This plate is the base of a delivery robot, 116 kg loaded; 300 a year. Datum: robot centre, x across, y along. Its underside is 114 mm above the floor, and the shell above it measures 360 x 510.

Below it:
- casters at (±138, ±193), M6 on 46 x 60, screwed from below; one may carry 380 N, 32 mm off its swivel
- cross tubes, M6 at x ±30 and ±135, y ±100
- a cover under a 158 x 103 opening at (0, -170), M5 on 178 x 70.

Above it:
- the inner frame, which carries the cabinet: feet across the plate at y ±84 to ±114, with nuts for the cross tubes' M6, and upright sides at x ±168 that run past the wheel openings
- guide rods at (±64, ±45), M6 from below
- a battery pack, M4 on 40 x 90 about (-68, 172)
- the shell's lips, M4 at (±90, ±239).

Passing through, on axles 82.5 above the floor that rise 15 and fall 12:
- wheels 165 diameter, x 102.5 to 147.5
- brakes 94 diameter, x 80 to 100
- carriers x 49 to 79, 50 long, with an 8 mm radius up to wider heads, whose underside is 136 above the floor at rest
- leads between the carriers.

Everything is located from this plate, so it is one flat piece of S235, laser-cut, then drilled and tapped.

The worst load is one caster at 380 N with its wheel trailing toward the plate's front end. The strip beside the driver's opening is 91 mm wide and the lever is 106 mm. At 6 mm thick that gives 380 x 106 / (91 x 6² / 6) = 74 MPa. At 4 mm it would be 166 MPa, and the caster screws would lose a third of their thread. With 6 mm, M6 threads are one diameter deep and need no nuts. Beside the wheel openings only 19 mm of plate is left on each side; there the inner frame's sides carry the bending.

The wheel openings run 84 mm to each side of the axle. A raised wheel is 81 mm long to each side at this height, so about 3 mm stays free. The carriers have 3 mm too, and about 2 mm when they hang 12 mm low and the radius under their heads enters the opening. The middle is open for the leads, but a tongue is left under every rod. The outline is 340 x 492, inside the shell, with 10 mm corners.

The part in FreeCAD (millimetres):

```python
"""Bottom plate."""

import FreeCAD as App
import Part
from FreeCAD import Vector

SKIRT = 120  # lower edge of the shell, top of the bottom plate
PLATE_T = 6
CLEAR = {3: 3.4, 4: 4.5, 5: 5.5, 6: 6.6}
PLATE_X, PLATE_Y, PLATE_R = 170, 246, 10
UNDER = SKIRT - PLATE_T
BAY_X, BAY_Y, LEG_GAP = 44, 84, 28  # openings for leads, wheels and carriers
ARCH_X = (99, 151)  # wheel openings
TUBE_Y = 100
TUBE_BOLTS = [(x, y) for y in (-TUBE_Y, TUBE_Y) for x in (-135, -30, 30, 135)]
CASTER_X, CASTER_Y = 138, 193
CASTER_HOLES = (46, 60)
CASTERS = {"front left": (1, -1, 25), "front right": (-1, -1, -50), "rear left": (1, 1, 200), "rear right": (-1, 1, 90)}  # corner, way that the wheel trails
BRAKE_D = 94
BRAKE_X = (80, 100)
BRAKE_GAP = 1.5
ROD_X = 64
ROD_Y = 45
RESERVE_AT = (-68, 172)
RESERVE_HOLES = (90, 40)
DRIVER_Y = -170
BELLY_CUT = (158, 103)
BELLY_HOLES = (178, 70)
SHELL_BOLTS = [(x, y) for y in (-239, 239) for x in (-90, 90)]


def grid(size, x=0, y=0):
    """The four corners of a rectangle of holes about x, y."""
    return [(x + i * size[0] / 2, y + j * size[1] / 2) for i in (-1, 1) for j in (-1, 1)]


def block(width, length, x=0, y=0):
    """A box as thick as the plate, centred on x, y."""
    return Part.makeBox(width, length, PLATE_T, Vector(x - width / 2, y - length / 2, UNDER))


def round_corners(shape, radius):
    """Fillet all upright edges."""
    return shape.makeFillet(radius, [e for e in shape.Edges if e.BoundBox.ZLength > PLATE_T / 2])


def holes(d, points, depth=14):
    """Cutters for round holes, reaching half of depth to each side of the plate's underside."""
    return [Part.makeCylinder(d / 2, depth, Vector(x, y, UNDER - depth / 2)) for x, y in points]


CASTER_BOLTS = [p for a, b, _ in CASTERS.values() for p in grid(CASTER_HOLES, a * CASTER_X, b * CASTER_Y)]
RESERVE_BOLTS = grid(RESERVE_HOLES[::-1], *RESERVE_AT)
ROD_FEET = grid((2 * ROD_X, 2 * ROD_Y))
BELLY_BOLTS = grid(BELLY_HOLES, 0, DRIVER_Y)


def make_bottom_plate():
    plate = round_corners(block(2 * PLATE_X, 2 * PLATE_Y), PLATE_R)

    parts = [block(2 * ARCH_X[1], 2 * LEG_GAP)]
    for side in (-1, 1):
        parts.append(block(ARCH_X[1] - ARCH_X[0], 2 * BAY_Y, side * sum(ARCH_X) / 2))
        parts.append(block(BRAKE_X[1] - BRAKE_X[0] + 2 * BRAKE_GAP, BRAKE_D + 2 * BRAKE_GAP, side * sum(BRAKE_X) / 2))
    opening = block(2 * BAY_X, 2 * BAY_Y).multiFuse(parts).removeSplitter()
    plate = plate.cut(round_corners(opening, 3))
    plate = plate.cut(round_corners(block(*BELLY_CUT, 0, DRIVER_Y), 4))

    cutters = holes(6, CASTER_BOLTS)
    cutters += holes(5, BELLY_BOLTS)
    cutters += holes(4, RESERVE_BOLTS)
    cutters += holes(CLEAR[6], TUBE_BOLTS + ROD_FEET)  # the rods' feet are tightened last, where the carrier leads them
    cutters += holes(CLEAR[4], SHELL_BOLTS)
    return plate.cut(cutters)


result = make_bottom_plate()
Part.show(result)
```
